Six leads enter a robot's electronics bay through a slot in its flat aluminium lid. We need a seal that keeps rain and dust out where they pass, and keeps them off the slot's edge.

The slot is 96 mm long and 12 wide, with round ends. Measured from its middle along its length, the leads and their diameters are:

- -40 mm: 5 mm
- -25 mm: 4 mm
- -12 mm: 2.5 mm
- 0: 4 mm
- +12 mm: 2.5 mm
- +40 mm: 5 mm

The seal is glued on top of the lid, where at least 10 mm is flat and free all round the slot. Water runs over the lid, but does not stand on it. The leads do not move in use. They come with their plugs on, and the plugs are wider than the leads. One per robot, five robots a year.

A flat patch of rubber is enough, because the leads stay still and the water only runs past. EPDM stands weather and ozone, and a 2 mm sheet is soft enough to close round a lead. At five a year it is laser cut, with no mould or cutting die.

The patch is 112 x 28 mm, so it laps the slot by 8 mm on every side. That lap is the glue land, and it stays inside the free 10 mm. The corners have an 8 mm radius, as square corners of a glued patch lift first.

Each hole is 0.5 mm smaller than its lead: 4.5, 3.5 and 2 mm for leads of 5, 4 and 2.5. A hole of exactly the lead's diameter would leave no squeeze, and a lead slightly under size would let water past. The outer leads end 42.5 mm from the middle and the slot at 48, so no lead touches metal. The narrowest strip between two holes is 9.25 mm, enough that one lead does not pull its neighbour's hole open.

The plugs do not pass the holes, so closed holes could not be fitted over the leads. A slit runs from each hole straight to one long edge, 14 mm from the hole's middle. The laser cuts it in the same job, 0.2 mm wide, and the soot is wiped off its sides. The patch is slipped round the leads once they hang through the slot. Each slit is then pressed shut round its lead and glued with cyanoacrylate, and the patch is glued to the lid.

The model, in FreeCAD:

```python
"""Lid grommet."""

import FreeCAD as App
import Part
from FreeCAD import Vector

LEAD_D = 2.5
GROMMET_T, GROMMET_LAP = 2, 8  # glued over an opening
LEAD_SQUEEZE = 0.5  # each hole is smaller than its lead
SLIT_W = 0.2  # one pass of the laser, from each hole to the edge; glued shut round the lead
LID_ENTRY = (96, 12)
LID_LEADS = {"data": (-40, 5), "stop": (-25, 4), "compass": (-12, LEAD_D), "camera": (0, 4), "aerial": (12, LEAD_D), "power": (40, 5)}
opening = LID_ENTRY
leads = LID_LEADS.values()

length, width = [size + 2 * GROMMET_LAP for size in opening]
grommet = Part.makeBox(length, width, GROMMET_T, Vector(-length / 2, -width / 2, 0))
corners = [e for e in grommet.Edges if e.BoundBox.ZLength > GROMMET_T / 2]
grommet = grommet.makeFillet(GROMMET_LAP, corners)
for x, diameter in leads:
    hole = Part.makeCylinder((diameter - LEAD_SQUEEZE) / 2, GROMMET_T, Vector(x, 0, 0))
    slit = Part.makeBox(SLIT_W, width / 2, GROMMET_T, Vector(x - SLIT_W / 2, -width / 2, 0))
    grommet = grommet.cut(hole).cut(slit)

result = grommet.removeSplitter()
Part.show(result)
```
